This part holds a servo motor's stator, sheds its heat and joins two end castings. Datum: front face and axis; angles run anticlockwise from the right, seen from the front.

- **Stator:** steel, 120.18 mm diameter, 70 long, starting 29 behind the datum. Its back has a notch 4.1 wide, down to radius 57.2, at 315°.
- **Front casting:** spigot 118, 7 long, with a 2 mm O-ring. Four M6 screws on a 142 circle from 30° reach 12.5 in; a 4 mm dowel at 330° on that circle reaches 6 in.
- **Rear casting:** spigot 120, 9.5 long, with a like ring, ending 0.5 from the stator. M6 screws from 60° reach 13 in; dowel at 300°.
- **Mounting bolts:** M10 on a 165 circle at the four corners, tightened from behind.

It takes 21 N m both ways and about 110 W, at up to 125 °C, in coolant mist. Stay within 85 mm of the axis each way. 2,000 a year.

Heat and a constant section point to an extrusion, in 6063-T6. Nine grooves in each face, 5 mm deep at 5.4 pitch, add well over half to the cooling surface of each 84 mm flat, and the die gives them free.

The length follows from the neighbours: 29 + 70 + 0.5 + 9.5 = 109 mm.

The stator is shrunk into a 120 mm bore. Aluminium gains 0.00137 mm per kelvin on the steel, or 0.144 mm from 20 to 125 °C. The fit is 0.145 mm at its loosest, in an H7 bore, which leaves 0.001 mm: no grip to count on at 125 °C. Two radial 4 mm pins, 50 mm apart, enter the notch and keep the angle. They also take the 21 N m then: 356 N at 59 mm from the axis, or 28 MPa of shear even if one pin bears it all.

The front bore is 118 mm. This leaves a 1 mm shoulder for the stator, and lets seat and both registers be bored in one chucking. Ramps at both mouths lead the O-rings in.

Each corner is recessed to a radius of 69.5 mm, which leaves 13 mm to the bolt's axis for a socket.

CAD program (CadQuery, mm):

```python
"""Stator housing."""

import math
import cadquery as cq

FRAME = 140
HALF = FRAME / 2
FLAT = 84  # width of each side between the corner recesses
FLANK_ANGLE, RECESS_R, EDGE_R = 14, 13, 1
FLANGE_T = 19
HOUSING_L = 109
X_HOUSING = -FLANGE_T
X_MIDDLE = X_HOUSING - HOUSING_L
PITCH = {3: 0.5, 4: 0.7, 5: 0.8, 6: 1}
REGISTER_D, FRONT_REGISTER_D = 120, 118  # the front one is smaller, so that it is bored in one chucking with the stator's seat
RING_RAMP, RING_RAMP_L = 0.8, 2.2  # a lead-in of 20 degrees, whose mouth is 0.9 wider than the ring
SCREW_R, SET_A, SET_B = 71, 30, 60  # two sets of four screws, one in each lobe of a corner
HOUSING_THREAD = 15
DOWEL_L = 12
DOWEL_HOLE = 7
DOWEL_SEAT = 3.98  # reamed under size, so that an m6 pin stays tight in hot aluminium
GROOVES, GROOVE_PITCH, GROOVE_W, GROOVE_ROOT, GROOVE_DEPTH = 9, 5.4, 3.9, 2.6, 5
SIDE_GROOVE_AT, SIDE_GROOVE_W, SIDE_GROOVE_DEPTH = 33, 4.2, 2.5
STACK_L = 70
X_STACK = -48  # the stator's front face; X_ stations count from the front casting's mounting face, 19 ahead of the datum
X_CORE = X_STACK - STACK_L / 2
PIN_ANGLE = -45
PIN_PITCH = 50


def tan(angle):
    return math.tan(math.radians(angle))


def polar(radius, angle):
    return radius * math.cos(math.radians(angle)), radius * math.sin(math.radians(angle))


def circle_of(radius, count, start=0):
    return [polar(radius, start + 360 * k / count) for k in range(count)]


def turned(points):
    """A round feature, from half its section as (radius, z)."""
    return cq.Workplane("XZ").polyline(points).close().revolve(360, (0, 0, 0), (0, 1, 0))


def drill_depth(size, thread):
    """A blind tapped hole is drilled two and a half pitches deeper than its thread."""
    return thread + 2.5 * PITCH[size]


def tapped_hole(size, thread):
    """A blind tapped hole that runs down from z = 0."""
    core, depth = (size - PITCH[size]) / 2, drill_depth(size, thread)
    return turned([(0, 0), (size / 2, 0), (size / 2, -thread), (core, -thread), (core, -depth), (0, -depth - core / tan(59))])


def blind_hole(diameter, depth):
    return turned([(0, 0), (diameter / 2, 0), (diameter / 2, -depth), (0, -depth - diameter / 2 / tan(59))])


def rear_face(z):
    """A face that looks to the rear; x is kept, y is turned over."""
    return cq.Plane(origin=(0, 0, z), xDir=(1, 0, 0), normal=(0, 0, -1))


def from_rear(points):
    return [(x, -y) for x, y in points]


SCREWS_A, SCREWS_B = circle_of(SCREW_R, 4, SET_A), circle_of(SCREW_R, 4, SET_B)
FRONT_DOWEL, REAR_DOWEL = SCREWS_B[3], SCREWS_A[3]
RECESS_CORNER = FLAT / 2 + (HALF - FLAT / 2) * tan(FLANK_ANGLE) / (1 + tan(FLANK_ANGLE))
RECESS_ROOT = math.hypot(RECESS_CORNER, RECESS_CORNER) + RECESS_R / math.cos(math.radians(45 - FLANK_ANGLE)) - RECESS_R
PIN_FACE = cq.Plane(origin=(*polar(RECESS_ROOT, PIN_ANGLE), 0), xDir=(0, 0, 1), normal=(*polar(1, PIN_ANGLE), 0))
STACK_PINS = [(X_CORE - X_HOUSING + side * PIN_PITCH / 2, 0) for side in (-1, 1)]


def body():
    """The square section with a recess at each corner, which gives a key room at the mounting bolts."""
    corner = [(HALF, FLAT / 2), (RECESS_CORNER, RECESS_CORNER), (FLAT / 2, HALF)]
    points = []
    for _ in range(4):
        points += corner
        corner = [(-y, x) for x, y in corner]
    room = RECESS_CORNER + 1
    return (
        cq.Workplane("XY")
        .polyline(points)
        .close()
        .extrude(-HOUSING_L)
        .edges("|Z and (<X or >X or <Y or >Y)")
        .fillet(EDGE_R)
        .edges("|Z")
        .edges(cq.selectors.BoxSelector((-room, -room, -HOUSING_L), (room, room, 0)))
        .fillet(RECESS_R)
    )


def fin_groove(width, root, depth):
    """A groove that runs in from x = 0, with leaning flanks and a round floor."""
    return (
        cq.Workplane("XY")
        .polyline([(0, width / 2), (-depth, root / 2), (-depth, -root / 2), (0, -width / 2)])
        .close()
        .extrude(-HOUSING_L)
        .edges("|Z")
        .edges("<X")
        .fillet(root / 2 - 0.1)
    )


def placed(tool, plane, points):
    """Copies of a tool at points of a plane."""
    shape = tool.val()
    return cq.Workplane(plane).pushPoints(points).eachpoint(lambda loc: shape.moved(loc), True)


fins = placed(
    fin_groove(GROOVE_W, GROOVE_ROOT, GROOVE_DEPTH),
    cq.Plane.XY(),
    [(HALF, (k - (GROOVES - 1) / 2) * GROOVE_PITCH) for k in range(GROOVES)],
)
side_grooves = placed(
    fin_groove(SIDE_GROOVE_W, GROOVE_ROOT, SIDE_GROOVE_DEPTH),
    cq.Plane.XY(),
    [(HALF, -SIDE_GROOVE_AT), (HALF, SIDE_GROOVE_AT)],
)

housing = body()
for angle in (0, 90, 180, 270):
    housing = housing.cut(fins.rotate((0, 0, 0), (0, 0, 1), angle))
    housing = housing.cut(side_grooves.rotate((0, 0, 0), (0, 0, 1), angle))

# The bores that take the spigots, each with a long lead-in for its O-ring
rear_r, front_r = REGISTER_D / 2, FRONT_REGISTER_D / 2
seat = -HOUSING_L + X_STACK - X_MIDDLE
housing = housing.cut(
    turned(
        [
            (0, -HOUSING_L),
            (rear_r + RING_RAMP, -HOUSING_L),
            (rear_r, -HOUSING_L + RING_RAMP_L),
            (rear_r, seat),
            (front_r, seat),
            (front_r, -RING_RAMP_L),
            (front_r + RING_RAMP, 0),
            (0, 0),
        ]
    )
)

housing = housing.cut(cq.Workplane(PIN_FACE).pushPoints(STACK_PINS).circle(DOWEL_SEAT / 2).extrude(DOWEL_L, both=True))

for face, screws, dowel in (
    (cq.Plane.XY(), SCREWS_A, [FRONT_DOWEL]),
    (rear_face(-HOUSING_L), from_rear(SCREWS_B), from_rear([REAR_DOWEL])),
):
    housing = housing.cut(placed(tapped_hole(6, HOUSING_THREAD), face, screws))
    housing = housing.cut(placed(blind_hole(DOWEL_SEAT, DOWEL_HOLE), face, dowel))

result = housing
```
